Two discs of this kind slit coated steel sheet, 0.7 mm thick and up to 400 MPa, in a cutter pushed by hand. The passing sheet turns them. Sizes are in mm from the disc's cutting face.

- The two axes are parallel and 83 apart. The rims must overlap by 0.5 to 1.5, with a gap of 0.1 between the cutting faces.
- Bearing: sealed, double-row, 10 × 30 × 14. It lies from 2 to 16 behind the cutting face, and its outer ring turns with the disc.
- A spacer, 15 in diameter, reaches the inner ring from the cutting side and stands still.
- Housing: a recess 90 in diameter. Its floor is 0.55 in front of the cutting face and its mouth 12.95 behind. The rim must not stand out of it.
- Load: about 200 N at the edge (estimate).
- It works in rain and dust for years. 800 a year.

A gap of 0.1 between two turning edges asks for a hard disc that runs true. It is stainless steel 440C (1.4125), turned with stock to spare, hardened in vacuum to 58 HRC and only then ground on face, rim, bearing seat and the shoulder behind the ring. Grinding last removes what hardening distorts. O1 tool steel is cheaper and as hard, but it rusts, and a ground edge has no coating, so it would stand years of rain only if it were always kept oiled. 440C stands rain bare, if it is tempered at no more than 200 °C; a hotter temper makes it rust more easily. The vacuum leaves no scale on the faces that aren't ground. Salt or wet dirt left on the disc can still pit it, so the cutter's instructions must have the discs wiped dry and oiled after wet work.

At 84 in diameter, on axes 83 apart, the rims overlap by 1. The edge is square, with a land of 1. Behind the land the rim falls away by 3, so the rim rolls on the sheet with its land alone. The rim is 11 thick and ends about 2 inside the housing's mouth.

The hub is 42 in diameter and 16 high, so it holds the bearing over its full 14 width with 6 of steel round it. The seat is 29.98, a light press on the 30 ring. A shoulder 2 thick stops the ring and sets its distance from the cutting face. Its 26 hole leaves the still spacer free.

CAD program (OpenSCAD, mm):

```openscad
// Cutting disc. The cutting face is at z = 0; the rim falls away behind a narrow land.
// Stainless steel 440C, 58 HRC, ground after hardening.

$fn = 256;

shank_root = 0.8;
disc_d = 84;
disc_t = 11;
disc_bevel = 3;
bearing_d = 30;
bearing_w = 14;
disc_flange = 2;
disc_hole = 26;
disc_seat = bearing_d - 0.02;
disc_lead = 0.5;
disc_root = 0.5;
disc_land = 1;
hub_d = 42;
hub_t = disc_flange + bearing_w;

// Points of an arc about a centre, from angle a to angle b.
function arc(centre, r, a, b, steps = 16) =
    [for (i = [0 : steps]) centre + r * [cos(a + (b - a) * i / steps), sin(a + (b - a) * i / steps)]];

module disc() {
    seat = disc_seat / 2;  // seat for a 3200 bearing
    lip = disc_hole / 2;
    rim = disc_d / 2;

    rotate_extrude()
        polygon(concat(
            [[lip, 0], [rim, 0], [rim, disc_land], [rim - disc_bevel, disc_t]],
            arc([hub_d / 2 + shank_root, disc_t + shank_root], shank_root, 270, 180),
            [[hub_d / 2, hub_t], [seat + disc_lead, hub_t], [seat, hub_t - disc_lead]],
            arc([seat - disc_root, disc_flange + disc_root], disc_root, 0, -90),
            [[lip, disc_flange]]
        ));
}

disc();
```
